We need a footing for the upright to which a wheelchair's front leads are tied. It joins the upright to the frame's front wall; both are 6061.

Datum: the chair's middle (x) and the floor (z), in mm. The upright is 12 thick, centred at x -103, and its straight back edge starts at z 228 and runs up. The wall's opening begins at z 272, a pivot bracket's edge lies at x -76, and the wall ends at x -145. Stay inside those three.

Someone will pull on the leads: allow 100 N at the upright's top, z 364. It lives outdoors in spray. Three a year.

A pull of 100 N, some 118 mm above the footing's middle, is only 12 N m, so the room settles the size. I make a flat pad 50 wide and 45 high from z 224. It ends 3 mm below the opening, 2 mm from the bracket and 17 mm from the wall's edge, which leaves a clear run for the weld on that side. The 2 mm beside the bracket has no room for a bead, which would hold the bracket off the wall, and the 3 mm under the opening is too narrow for a sound one. So the pad is welded to the wall along its outer and lower edges only, and the other two are closed with sealant against the spray.

The upright bears on the pad over 41 mm of its back edge. As a couple over that length, the pull is about 300 N, which means little to a weld.

It is 8 mm 6061-T6, the same alloy as both neighbours, so all three weld together. It is laser-cut with 4 mm corners and has no holes.

The part in CadQuery (millimetres):

```python
"""Post foot, drawn flat: y runs up the wall and z out from it.

The origin is the middle of the lower edge, on the wall's face; on the chair it lies at x -103, z 224.
"""

import cadquery as cq

PLATE = 8
POST_FOOT = (50, 45)

result = (
    cq.Workplane("XY")
    .box(*POST_FOOT, PLATE, centered=(True, False, False))
    .edges("|Z")
    .fillet(4)
)
```
